- Job: ties one corner of a robot's welded pedestal to a concrete floor.
- Datum: the outer corner of the pedestal. Two walls, 15 mm thick, run from it along −X and −Y and are welded on top. At their lower edge they end 155 mm from the corner.
- The floor takes M20 anchors, at least 150 mm apart. Their nuts are tightened from above, outside the walls.
- Uplift at one corner in a hard stop: 8 kN.
- It may reach up to 190 mm outward from the corner in X and Y.
- One shape must serve all four corners; 1,600 a year.

A flat plate does the whole job: 300 × 300 × 20 mm S235, laser cut and welded under the corner. It reaches 115 mm outward and 185 mm inward, so the walls land well inside its edges.

Three 22 mm holes take the anchors. One lies on the diagonal at (65, 65), the others at (65, −125) and (−125, 65), all outside the walls where a wrench has room. They are 190 mm apart along each side. The pattern is symmetrical about the diagonal, so the same plate fits every corner when turned.

If the three anchors share 8 kN, two of them bend the plate at a wall's face: 2 × 2,670 N × 65 mm on a section modulus of 20,000 mm³, or 17 MPa. The corners are rounded to 20 mm.

The model, in build123d:

```python
"""Pedestal foot. The origin is the middle of its underside; the pedestal's outer corner stands at (35, 35)."""

from functools import cache
from build123d import *

CLEAR = {3: 3.4, 4: 4.5, 5: 5.5, 6: 6.6, 8: 9, 10: 11, 12: 13.5, 16: 17.5, 20: 22, 24: 26}
FOOT_W = 300
FOOT_T = 20
FOOT_HOLES = [(100, 100), (100, -90), (-90, 100)]  # for M20 floor anchors


@cache
def make_pedestal_foot():
    with BuildPart() as foot:
        with BuildSketch():
            RectangleRounded(FOOT_W, FOOT_W, 20)
            with Locations(*FOOT_HOLES):
                Circle(CLEAR[20] / 2, mode=Mode.SUBTRACT)
        extrude(amount=FOOT_T)
    return foot.part


result = make_pedestal_foot()
```
